A gauging finger slides on this part, which bridges a beam between two upright plates, each 12 mm thick with a 76.2 mm wide notch, their middles 142 mm in front of and behind the beam's centreline. The slide, of bare 6061, is 64 mm wide and is guided by two shoulder screws (8 mm shoulder, M6) at y = -80 and 40 mm; an M8 clamp stud stands at y = -22. A trim screw, M8 x 1, enters from the rear, 9 mm below the sliding face, and pulls with the 500 N of a sheet pushed against the finger. One side takes a bumper on an M6 screw. The slide is shifted up to 5 mm each way, often, amid scale and oil. Yearly number: 400.

What matters here is a flat face that survives being slid on, with all guiding threads in one piece. A plain bar of 6061, 76 x 300 x 22 mm, is milled and then hard anodised, the layer about 0.03 mm thick; its wear under the slide is to be tested. Left bare, it misses that first need: the slide is bare 6061 too, and such a pair galls, the sooner with scale between. The threads and the 8 mm bores are masked. Half the layer grows outward, so the bar comes out 76.03 mm wide and still enters its 76.2 mm notches. A hard face would wear a bare slide, so the slide's designer is asked to hard anodise its sliding face to the same thickness, with its threads, its fitted bores and its two guide slots masked. Those slots are 8.02 mm wide; coated, they would close to about 7.99 mm and could jam on the 8 mm shoulders.

Each shoulder screw gets an 8 mm bore, 3 mm deep, above its M6 thread. The ground shoulder stands in that bore, so side forces from the slide don't reach the thread.

The trim thread runs 26 mm into the rear end. It carries the whole push, and 500 N is little for even half that length of M8 in aluminium. The bar's thickness leaves metal above and below it.

Two M5 screws at each end hold the bar to its plates. They stand 17 mm apart and so straddle the trim thread, with at least 1.3 mm of metal between their sunk holes and the thread. Their heads are sunk, because the slide passes over them.

The model, in CadQuery:

```python
"""Driven base. Origin: the middle of the sliding face, over the beam's centreline; y forward, z up."""

import math
import cadquery as cq

M5_CLEAR, M5_COUNTERBORE = 5.5, 9
M6_PITCH = 1
HEAD_SINK = 0.5
LEAD_IN = 0.5
SEAT = 1  # depth of the rail seats milled into the beam's sides
Z_GUIDE_HEIGHT = 36
BEAM_W = 202
BEAM_SEAT = BEAM_W / 2 - SEAT
BASE_W = 76
BASE_L, BASE_T, BASE_SCREWS = 300, 22, 17
LEG_T = 12
LEG_Y = BEAM_SEAT + Z_GUIDE_HEIGHT
SLOTS_Y = (-80, 40)
LOCK_Y = -22
SHOULDER_D = 8
SHOULDER_SEAT = 3
TRIM_PITCH = 1
TRIM_DROP = 9
FINGER_BUMPER = (4, -10)
TRIM_D = 8
TRIM_THREAD = 24


def blind_tap(origin, x_dir, size, depth, pitch):
    """A blind tapped hole along the plane's y axis, drilled three pitches deeper and ending in the drill's point."""
    r = round(size - pitch, 1) / 2
    bottom = depth + 3 * pitch
    return (
        cq.Workplane(cq.Plane(origin=origin, xDir=x_dir, normal=(0, 0, 1)))
        .polyline([
            (0, 0), (size / 2, 0), (size / 2, depth), (r, depth), (r, bottom),
            (0, bottom + r * math.tan(math.radians(20))),
        ])
        .close()
        .revolve(360, (0, 0, 0), (0, 1, 0))
    )


# hard anodised 0.03 after milling, threads and shoulder bores masked
base = cq.Workplane("XY").rect(BASE_W, BASE_L).extrude(-BASE_T)

# tapped holes under bored seats, H7, with their lead-ins
base = (
    base.faces(">Z").workplane(origin=(0, 0, 0))
    .pushPoints([(0, y) for y in SLOTS_Y])
    .cboreHole(6, SHOULDER_D, SHOULDER_SEAT)  # ISO 7379
    .faces(">Z").edges("%CIRCLE").chamfer(LEAD_IN)
)

base = (
    base.faces(">Z").workplane(origin=(0, 0, 0))
    .rarray(BASE_SCREWS, 2 * LEG_Y + LEG_T, 2, 2)
    .cboreHole(M5_CLEAR, M5_COUNTERBORE, 5 + HEAD_SINK)
)

base = (
    base.faces(">Z").workplane(origin=(0, 0, 0))
    .pushPoints([(0, LOCK_Y)])
    .hole(8)
)

base = base.cut(blind_tap((0, -BASE_L / 2, -TRIM_DROP), (1, 0, 0), TRIM_D, TRIM_THREAD + 2, TRIM_PITCH))
base = base.cut(blind_tap((BASE_W / 2, *FINGER_BUMPER), (0, 1, 0), 6, 14, M6_PITCH))

result = base
```
